A dome hangs on a 13.5 mm tube that slides inside a pole with an 18.2 mm bore. Something has to end its upward travel, and keep it from jamming when people lift the dome by its edge, 268 mm off the axis.

Zero is the tube's lower end. There a plastic guide, 14 mm long and 17.8 mm across, gives a flat shoulder round the tube. At +10 mm a 3 mm cross pin, 16 mm long, holds guide and tube together and may hold your part as well. The upper bearing is a plastic liner 31 mm long. In the dome's normal position its lower end is at +357 mm, and that end is a flat ring from 13.75 to 15.5 mm in diameter. From there the dome must still rise 150 mm.

Friction between plastic and chrome is 0.2 to 0.3. The part feels only a hand's lift. We build four a year.

A long sleeve round the tube answers both points: it stands on the guide and meets the liner. I saw it from stock aluminium tube of 15.875 x 0.9 mm. That leaves 0.29 mm round the inner tube and 1.2 mm to the pole's bore, so it never rubs there. Its end overlaps the liner's end ring by 0.7 mm.

The length is a trade between travel and jamming. The dome must rise 150 mm, so 357 − 150 = 207 mm is the most; I take 205. At the top of the travel, guide and liner then span 14 + 205 + 31 = 250 mm. Lifted 268 mm off the axis, the slide jams only above a friction of 250 / 536 = 0.47, well over 0.3. With no sleeve the span would be 45 mm and the limit 0.08.

One 3 mm hole through both walls, 10 mm from the end, lets the guide's pin hold it.

The part in CadQuery (millimetres):

```python
"""Upper stop."""

import cadquery as cq

PIN_D, GUIDE_PIN_Z = 3, 10  # the guides' cross pins, from each tube's lower end
UPPER_STOP = (15.875, 0.9, 205)

GUIDE_HOLES = [(GUIDE_PIN_Z, PIN_D)]


def tube(outside, bore, length, holes):
    part = cq.Workplane("XY").circle(outside / 2).circle(bore / 2).extrude(length)
    for z, d in holes:
        pin = cq.Workplane("YZ").center(0, z).circle(d / 2).extrude(outside, both=True)
        part = part.cut(pin)
    return part


def stop_sleeve(outside, wall, length):
    """Stands on a guide, round its tube, and meets the liner at full height."""
    return tube(outside, outside - 2 * wall, length, GUIDE_HOLES)


result = stop_sleeve(*UPPER_STOP)
```
